- The centre board of a three-part floor in a small wooden chest; one each, 200 a year.
- It spans between two end walls, 12 mm thick, whose outer faces are 350 mm apart. They stand on it.
- Datum for the rest: the chest's lengthwise centre line, underside.
- Neighbouring boards are 10 mm thick, with edges 38.5 mm either side of the centre line. Faces must be level.
- From each of those edges, a fixed tongue 2.8 mm thick projects 4 mm toward this board at mid-thickness. It must be free to slide as the wood swells by up to 0.6 % of its width.
- At each end a brass strap with 1.5 mm inside radius folds under. Its two 1.2 × 8 mm pins sit 7.5 mm either side of the centre line, 12.5 mm from the end.
- Worst load: 100 N, twice the weight of the contents, all at mid-span.

With 100 N in the middle of a 338 mm span between screws, a 75 × 10 mm board sees 100 × 338 / 4 / 1,250 mm³ = 6.8 MPa. Rosewood carries that easily with its grain along the span.

The 75 mm width leaves 1 mm to each neighbour. Both edges have a groove 3 mm wide and 4 mm deep. The tongues reach 3 mm into it, stay unglued and keep 1 mm of room at the bottom.

Only the ends are fixed, each by two countersunk screws 20 mm either side of the centre line. The board can therefore swell toward both neighbours. The 40 mm between the screws moves 0.24 mm, which needs a test. The strap pins lie between these screws, in the same piece of wood, so the straps don't bridge a moving joint.

It is sawn, routed and oiled. The lower end edges are rounded to 1.5 mm for the straps.

The part in CadQuery (millimetres):

```python
"""Middle board, drawn upside down: its underside lies at Z = 0 and faces +Z."""

from math import pi
import cadquery as cq

WIDTH = 350
WALL_T = 12
FLOOR_T = 10
MIDDLE_W, MIDDLE_SCREW_Y = 75, 20  # the middle one of three floor boards, which takes the end straps' pins
GROOVE_W = 3
GROOVE_DEEP = 4
ROUND = 1.5  # eased edges of the wood, and the inside of the brass that wraps them
PLATE_T = 0.91
FOOT_PIN = (7.5, -12.5)
SUNK_PIN = (1.2, 8, 0.85)
FLOOR_SCREW = (2.5, 25, 1.8)
STUD_HOLE = 2.7

# Half of the bend allowance of the foot plates, which sets their pins' distance from the board's ends
HALF_BEND = pi / 2 * (ROUND + 0.43 * PLATE_T) / 2
PIN_X = WIDTH / 2 + FOOT_PIN[1] + HALF_BEND - ROUND
PILOT_DEPTH = SUNK_PIN[1] - PLATE_T

grooves = (
    cq.Workplane("XY", origin=(0, 0, -FLOOR_T / 2))
    .pushPoints([(0, -MIDDLE_W / 2), (0, MIDDLE_W / 2)])
    .box(WIDTH, 2 * GROOVE_DEEP, GROOVE_W)
)

result = (
    cq.Workplane("XY")
    .rect(WIDTH, MIDDLE_W)
    .extrude(-FLOOR_T)
    .faces(">Z")
    .edges("|Y")
    .fillet(ROUND)
    .cut(grooves)
    # floor screws
    .faces(">Z")
    .workplane(origin=(0, 0, 0))
    .rarray(WIDTH - WALL_T, 2 * MIDDLE_SCREW_Y, 2, 2)
    .cskHole(STUD_HOLE, 2 * (FLOOR_SCREW[0] + 0.1), 90)
    # pilots for the end straps' pins
    .faces(">Z")
    .workplane(origin=(0, 0, 0))
    .rarray(2 * PIN_X, 2 * FOOT_PIN[0], 2, 2)
    .circle(SUNK_PIN[2] / 2)
    .cutBlind(-PILOT_DEPTH)
)
```
